A toy's axles may only roll forward. Design the catch, one per axle, 400,000 a year. Datum: its pivot and the chassis face behind it; x back, z up, distances outward in mm.

It swings on a steel pin with a 2.4 shoulder, free over 1.4 from the chassis face; the pin's head is 3.6 wide and 0.6 thick. The axle lies at x −7.6, z −3.6. Its ABS ratchet has 28 saw teeth, tip radius 4.5, root 3.9, between 0.3 and 2.2 from the chassis face; the catch should meet them about 70° above the axle's rear horizontal. When the toy is dragged backwards, a tooth pushes with up to 29 N. A fixed stop has its rear face at x −1.34, from z −3 down, and stands 1 out from the chassis face. The toy gets turned upside down, and the catch must fall back afterwards. The drive is weak, so each click must cost almost nothing.

A spring would load the drive at every click, so the pawl simply lies on the ratchet by its own weight. The price is that it falls away when the toy is turned over. A heel, 3.8 mm long, then meets the fixed stop after 13° and keeps it from swinging past its working side.

The tip is 1.7 mm thick, twice the arm, and covers about 1.5 mm of the teeth. The worst push gives 29 / (1.5 × 0.6), about 32 MPa. Acetal takes that; the ABS teeth have little to spare. The thick part is cut back around the pivot, as it would foul the pin's head.

The eye is 1.1 mm thick with a 2.6 mm hole, loose enough to drop freely on the pin. The part is flat on its chassis side, so it lies wholly in one half of the injection mould, with the gate behind the eye.

The part in CadQuery (millimetres):

```python
"""Pawl. Lies on the ratchet by its weight, with a tip nearly as wide as the teeth; its heel keeps it from swinging over when the toy is turned up. Drawn about its pivot with x back, y up and z outward; z = 0 is the flat side that faces the chassis."""

import math
import cadquery as cq

PLAY = 0.2  # on the diameter of a pivot
RATCHET_TIP_R = 4.5
RATCHET_ROOT_R = 3.9
PAWL_PIVOT, PAWL_TOUCH = (7.6, 3.6), 70  # from the axle
PAWL_ARM_T = 0.85
PAWL_HEEL_W = 1
PAWL_HEEL_L = 3.8
PAWL_TIP_T = 1.7
LEVER_T, EYE_D = 1.1, 4.6  # the eye's thickness and diameter
PIN_SHOULDER_D = 2.4
PIN_HEAD_D = 3.6


def polar(r, angle, about=(0, 0)):
    return (about[0] + r * math.cos(math.radians(angle)), about[1] + r * math.sin(math.radians(angle)))


axle = (-PAWL_PIVOT[0], -PAWL_PIVOT[1])
tip = [polar(RATCHET_TIP_R + 0.9, PAWL_TOUCH - 2.5, axle), polar(RATCHET_ROOT_R + 0.16, PAWL_TOUCH - 2.5, axle), polar(RATCHET_TIP_R + 0.45, PAWL_TOUCH - 15, axle)]
outline = cq.Workplane("XY").polyline([(0, 2), *tip, (0, -1.4)]).close()

arm = outline.extrude(PAWL_ARM_T)
heel = cq.Workplane("XY").center(0, -PAWL_HEEL_L / 2).rect(PAWL_HEEL_W, PAWL_HEEL_L).extrude(PAWL_ARM_T)
thick_tip = (
    cq.Workplane("XY")
    .polyline([(0, 2), *tip, (0, -1.4)])
    .close()
    .extrude(PAWL_TIP_T)
    .cut(cq.Workplane("XY").box(PIN_HEAD_D + 0.6, EYE_D, 3 * PAWL_TIP_T))  # stands clear of the pin's head
)
eye = cq.Workplane("XY").circle(EYE_D / 2).extrude(LEVER_T)

pawl = (
    arm.union(heel)
    .union(thick_tip)
    .union(eye)
    .cut(cq.Workplane("XY").circle((PIN_SHOULDER_D + PLAY) / 2).extrude(PAWL_TIP_T, both=True))
)

result = pawl
```
